The hood covers a drone's flight computer and pilot camera, and comes off for service. 4,000 a year; sun, spray and hosing.

Datum: front edge of the top face, which slopes up by 30°. x across, y up the slope, z square to it, in mm:

- Front bracket: upright plate with its face at y 17; M3 threads at x ±77.5, z −27.
- Rear: the cowl beneath offers bosses for 3.5 mm screws at (±72, 199), z −32.
- Camera: 16 mm lens, its front at y 0, z −27, looking forward with a wide view.
- Cables loop up to z −7 near y 151.
- Radar below the front: a cylinder 75 in diameter and 158 long, lying centred across, axis at y −39, z −92. Don't touch it.
- A dark pane, 1.2 thick, 20 long and 66 to 84 wide, is glued on top near the rear.

All screws must be reached from outside.

A large, coloured outdoor cover at 4,000 a year is an injection moulding, and ASA keeps colour and toughness in the sun. The shell is 2.5 mm thick and closely follows the sloping top, which clears the cable loops by about 7 mm.

At the rear, two hollow columns go down to the cowl's bosses. Their 8.5 mm bores take the screw heads and a driver from above. At the front, two corner pockets run back to the bracket, each with a 2.5 mm floor for its M3 screw.

These pockets and the camera's opening face forward, across the mould's main direction, so one slide forms them all. The opening flares outward, so its edge stays out of the view. It measures 40 x 25 at y −5, which leaves about 0.8 mm between its upper inner edge and the lens's rim. An opening 1 mm smaller all round would touch the camera: it would be only 16 mm high at the lens's front, and that edge would overlap the rim by about 0.15 mm.

The lower edge rises in the middle of the front, which leaves about 11 mm to the radar there; at the front corners less than 2 mm remains. A 1 mm recess on top locates the pane while its glue sets.

CAD program (FreeCAD, mm):

```python
"""Hood."""

import math
import FreeCAD as App
import Part
from FreeCAD import Vector

X, Y, Z = Vector(1, 0, 0), Vector(0, 1, 0), Vector(0, 0, 1)
SIDES = (-1, 1)
WALL = 2.5  # mouldings and die castings
DRAFT = 1
CLEAR = {3: 3.4, 4: 4.5, 5: 5.5, 6: 6.6}  # clearance holes, ISO 273 medium
HOOD_CROWN_R, HOOD_CROWN_AT = 2000, (0, 105, 3)
HOOD_BROW = ((0, 196, 0), (0, 0.14, 1))
HOOD_FACETS = [((0, 0, 0), (0, -1, 0.12)), ((66.5, 0, 0), (0.6, -0.78, 0.16)), ((63, 0, 0), (0.53, 0.02, 0.85)), ((93, 20, -20), (1, 0.03, 0.1)),
               ((58, 228, -2), (0.7, 0.68, 0.2)), ((0, 229, 0), (0, 1, 0.25)), HOOD_BROW]
HOOD_RIM = [(-60, -68), (12, -68), (48, -46), (84, -36), (100, -15), (142, -15), (150, -32), (300, -32)]
HOOD_CHIN = [(66, -56), (76, -72)]
HOOD_LENGTH = 236.4
HOOD_VENT = [(69, -8, 1.5), (84, -17, 1.5), (84, -50, 1.5), (79, -50, 1.5), (71, -30, 1.5)]
HOOD_PANEL = [(56, -11, 3), (61, -50, 3)]  # half outline of the sunk panel round the camera
HOOD_SEAT, HOOD_SCREWS, VENT_SCREW = -32, [(-72, 199), (72, 199)], (77.5, -27)
FACE_PLATE_U, CAMERA_W = 17, -27


def plane(origin, x_dir, normal):
    """The placement of a sketch plane."""
    normal = Vector(normal).normalize()
    return App.Placement(Vector(origin), App.Rotation(x_dir, normal.cross(x_dir), normal))


XY = App.Placement()
XZ = plane((0, 0, 0), X, (0, -1, 0))
YZ = plane((0, 0, 0), Y, (1, 0, 0))


def brow_plane():
    return plane(HOOD_BROW[0], X, HOOD_BROW[1])


def mirrored(half):
    """A whole outline from its right half."""
    return [*half, *((-p[0], *p[1:]) for p in reversed(half))]


def corner_arc(before, corner, after, radius, inset=0):
    """Start, middle and end of the arc that rounds a corner, drawn in toward its centre by inset."""
    a, b = (before - corner).normalize(), (after - corner).normalize()
    half = a.getAngle(b) / 2
    setback = radius / math.tan(half)
    inward = (a + b).normalize()
    centre = corner + inward * (radius / math.sin(half))
    arc = (corner + a * setback, centre - inward * radius, corner + b * setback)
    return tuple(centre + (p - centre) * (1 - inset / radius) for p in arc)


def outline(points, z=0, inset=0):
    """A wire at height z through corners (x, y) or (x, y, radius); an inset needs rounded corners."""
    corners, runs, edges = [Vector(p[0], p[1], z) for p in points], [], []
    for k, p in enumerate(points):
        if len(p) > 2:
            runs.append(corner_arc(corners[k - 1], corners[k], corners[(k + 1) % len(points)], p[2], inset))
        else:
            runs.append((corners[k],))
    for last, run in zip(runs[-1:] + runs, runs):
        if (run[0] - last[-1]).Length > 1e-6:
            edges.append(Part.LineSegment(last[-1], run[0]).toShape())
        if len(run) > 1:
            edges.append(Part.Arc(*run).toShape())
    return Part.Wire(edges)


def oblong(length, width, radius, at=(0, 0)):
    """The rounded corners of a rectangle."""
    x0, x1 = at[0] - length / 2, at[0] + length / 2
    y0, y1 = at[1] - width / 2, at[1] + width / 2
    return [(x0, y0, radius), (x1, y0, radius), (x1, y1, radius), (x0, y1, radius)]


def prism(points, z0, z1, draft=0, on=XY):
    """The outline drawn from z0 to z1 above a plane, narrowing by draft on the way."""
    if draft:
        inset = abs(z1 - z0) * math.tan(math.radians(draft))
        solid = Part.makeLoft([outline(points, z0), outline(points, z1, inset)], True, True)
    else:
        solid = Part.Face(outline(points, z0)).extrude(Z * (z1 - z0))
    return solid.transformed(on.toMatrix())


def posts(points, d, z0, z1, draft=0, on=XY):
    """Round bosses or holes, d across at z0, narrowing by draft toward z1."""
    height = abs(z1 - z0)
    tip = d / 2 - height * math.tan(math.radians(draft))
    solids = []
    for p in points:
        base, axis = Vector(p[0], p[1], z0), Z * (z1 - z0)
        if draft:
            solid = Part.makeCone(d / 2, tip, height, base, axis)
        else:
            solid = Part.makeCylinder(d / 2, height, base, axis)
        solids.append(solid.transformed(on.toMatrix()))
    return solids


def beyond(point, normal):
    """A block that fills the space on the normal's side of a plane."""
    block = Part.makeBox(5000, 5000, 5000, Vector(-2500, -2500, 0))
    return block.transformed(App.Placement(point, App.Rotation(Z, normal)).toMatrix())


def faceted(facets, limit, radius, inset, blank):
    """A symmetric body bounded by facets and closed by the limit plane, with edges of that radius, inset all round."""
    core = blank
    for point, normal in [limit, *facets]:
        point, normal = Vector(point), Vector(normal).normalize()
        for side in SIDES if abs(normal.x) > 1e-6 else (1,):
            n = Vector(side * normal.x, normal.y, normal.z)
            core = core.cut(beyond(Vector(side * point.x, point.y, point.z) - n * inset, n)).Solids[0]
    foot, down = Vector(limit[0]), Vector(limit[1])
    return core.makeFillet(radius - inset, [e for e in core.Edges if (foot - e.CenterOfMass).dot(down) > inset + 0.1])


def hood_body(inset):
    crown = Part.makeSphere(HOOD_CROWN_R - inset)
    crown.Placement = App.Placement(Vector(HOOD_CROWN_AT) - Z * HOOD_CROWN_R, App.Rotation(Y, 90))
    return faceted(HOOD_FACETS, ((0, 0, -95), (0, 0, -1)), 6, inset, crown)


def below_hood_rim():
    return [prism([*HOOD_RIM, (HOOD_RIM[-1][0], -130), (HOOD_RIM[0][0], -130)], -150, 150, on=YZ),
            prism(mirrored(HOOD_CHIN), -10, 60, on=XZ)]  # clears the radar


def hood_face_openings(reach=20):
    """The camera's window in its sunk panel, and the two blind corner pockets with a screw at the bottom of each."""
    normal = Vector(HOOD_FACETS[0][1]).normalize()
    face = plane(Vector(HOOD_FACETS[0][0]) - normal * 0.6, X, normal)
    panel = Part.Face(outline(mirrored(HOOD_PANEL))).transformed(face.toMatrix())
    return [panel.extrude(Y * -reach),
            prism(oblong(42, 27, 13, (0, CAMERA_W)), reach, 5, DRAFT, on=XZ),
            prism(oblong(40, 25, 12, (0, CAMERA_W)), 5, -2, 35, on=XZ),  # clears the lens's rim
            *[prism([(side * p[0], *p[1:]) for p in HOOD_VENT], reach, WALL - FACE_PLATE_U, DRAFT, on=XZ) for side in SIDES],
            *posts(mirrored([VENT_SCREW]), CLEAR[3], WALL - FACE_PLATE_U, -FACE_PLATE_U, on=XZ)]


def hood_window_plan(inset):
    return mirrored([(33 - inset, 7 + inset, 5), (42 - inset, 27 - inset, 1.5)])


def cut_all(shape, tools):
    for tool in tools:
        shape = shape.cut(tool)
    return shape


seat = VENT_SCREW[1] - 6
below_seat = prism([(FACE_PLATE_U, seat), (FACE_PLATE_U - 0.5, -60), (30, -60), (30, seat)], -100, 100, on=YZ)  # drafted below their seats on the front bracket
vent_housings = [prism([(side * x, z) for x, z in [(66, 2), (68.6, -31), (77.3, -52.5), (86, -52.5), (87, 2)]], 20, -FACE_PLATE_U, on=XZ).cut(below_seat)
                 for side in SIDES]

room = hood_body(WALL)
room = cut_all(room, posts(HOOD_SCREWS, 13, HOOD_SEAT, 5, -DRAFT))
room = cut_all(room, vent_housings)

hood = hood_body(0)
hood = cut_all(hood, below_hood_rim())
hood = hood.cut(beyond(Vector(0, HOOD_LENGTH, 0), Y))
hood = hood.cut(room)
hood = cut_all(hood, hood_face_openings())
hood = cut_all(hood, posts(HOOD_SCREWS, 8.5, HOOD_SEAT + WALL, 5, -DRAFT))
hood = cut_all(hood, posts(HOOD_SCREWS, 3.8, HOOD_SEAT, HOOD_SEAT + WALL))
hood = hood.cut(prism(hood_window_plan(-0.6), 1, -1, 12, on=brow_plane()))

result = hood.removeSplitter()
Part.show(result)
```
